Behind the sheet steel nose of a transport robot, two of these supports stop the bumper from pushing the nose in, and each holds the nose by one M4 screw from the front. Take as datum the line where the nose's inner face meets the top of the 8 mm steel base plate. The plate's front edge lies 12.5 mm behind that face, and the screw is 94 mm up. The plate's side edge runs 6 mm outboard of the screw.

The bumper covers 14 to 86 mm above the plate. If the robot drives against a wall, it can press with 500 N anywhere in that band, all on one support. A sheet floor crosses 103.5 mm above the plate, and an 8 mm frame leg in the same line ends 53.5 mm behind the nose. The firm needs 400 a year.

An upright plate set edge-on to the nose is stiff in the direction of the push and needs no bend. I cut it from 8 mm mild steel, the thickness of the base plate, and weld it on.

The foot is 48 mm long, which stops 5.5 mm short of the frame leg. About 36 mm of it stands on the plate. With 500 N at 86 mm the moment is 43 N m, and 8 × 36² / 6 = 1,730 mm³ makes that 25 MPa. Outboard of the post only 2 mm of the plate is left, too little for a full fillet, so the weld on the inner side must carry the moment alone. With a 3 mm throat it has 3 × 36² / 6 = 648 mm³ and sees 66 MPa, which a weld in mild steel bears easily.

The back edge slopes in to 20 mm at the top, since the moment fades with height. The top is at 101 mm, 2.5 mm under the sheet floor. The screw goes straight into the front edge, with 10 mm of M4 thread and 2 mm of steel on either side. It is tapped after welding, so that its height is set from the finished frame.

The model, in build123d:

```python
"""Nose post. Backs the bumper, and takes a screw of the nose in its edge.

It is drawn lying flat: from the line where the nose's inner face meets the top of the base plate, x points forward and y up; z runs across the thickness, from its middle.
"""

from build123d import *

NOSE_SCREW_Z = 124
NOSE_THREAD = 10
PLATE_T = 8
BASE_Z = 22
FLOOR_Z = BASE_Z + PLATE_T
PITCH = {3: 0.5, 4: 0.7, 5: 0.8, 6: 1, 8: 1.25, 10: 1.5, 22: 1}
SUB = Mode.SUBTRACT


def outline(points, plane=Plane.XY):
    """A closed sketch through (u, v) corners; a third number rounds that corner."""
    area = sum(a[0] * b[1] - b[0] * a[1] for a, b in zip(points, points[1:] + points[:1]))
    with BuildSketch(plane) as sketch:
        Polygon(*[p[:2] for p in (points if area > 0 else points[::-1])], align=None)
        for p in points:
            if len(p) > 2 and p[2]:
                fillet(sketch.vertices().sort_by_distance((p[0], p[1], 0))[0], p[2])
    return sketch.sketch


def prism(points, w0, w1, plane=Plane.XY, mode=Mode.ADD):
    """Extrudes an outline from w0 to w1 along the plane's normal."""
    extrude(outline(points, plane.offset(w0)), w1 - w0, dir=plane.z_dir, mode=mode)


def rounds(d, w0, w1, at=((0, 0),), plane=Plane.XY, mode=Mode.ADD):
    with BuildSketch(plane.offset(w0)) as sketch:
        with Locations(*at):
            Circle(d / 2)
    extrude(sketch.sketch, w1 - w0, dir=plane.z_dir, mode=mode)


def holes(d, w0, w1, at=((0, 0),), plane=Plane.XY):
    rounds(d, w0, w1, at, plane, SUB)


def blind_threads(size, depth, at, plane):
    """Tapped holes into the face that the plane lies on, drilled two pitches deeper."""
    holes(size, -depth, 0, at, plane)
    holes(size - PITCH[size], -depth - 2 * PITCH[size], 0, at, plane)


def facing(origin, normal, x_dir=(1, 0, 0)):
    return Plane(origin=origin, x_dir=x_dir, z_dir=normal)


NOSE_POST_EDGE = facing((0, NOSE_SCREW_Z - FLOOR_Z, 0), (1, 0, 0), (0, 1, 0))

top = NOSE_SCREW_Z - FLOOR_Z + 7
with BuildPart() as part:
    prism([(0, 0), (0, top), (-20, top, 5), (-48, 0)], -PLATE_T / 2, PLATE_T / 2)
    blind_threads(4, NOSE_THREAD, [(0, 0)], NOSE_POST_EDGE)

result = part.part
```
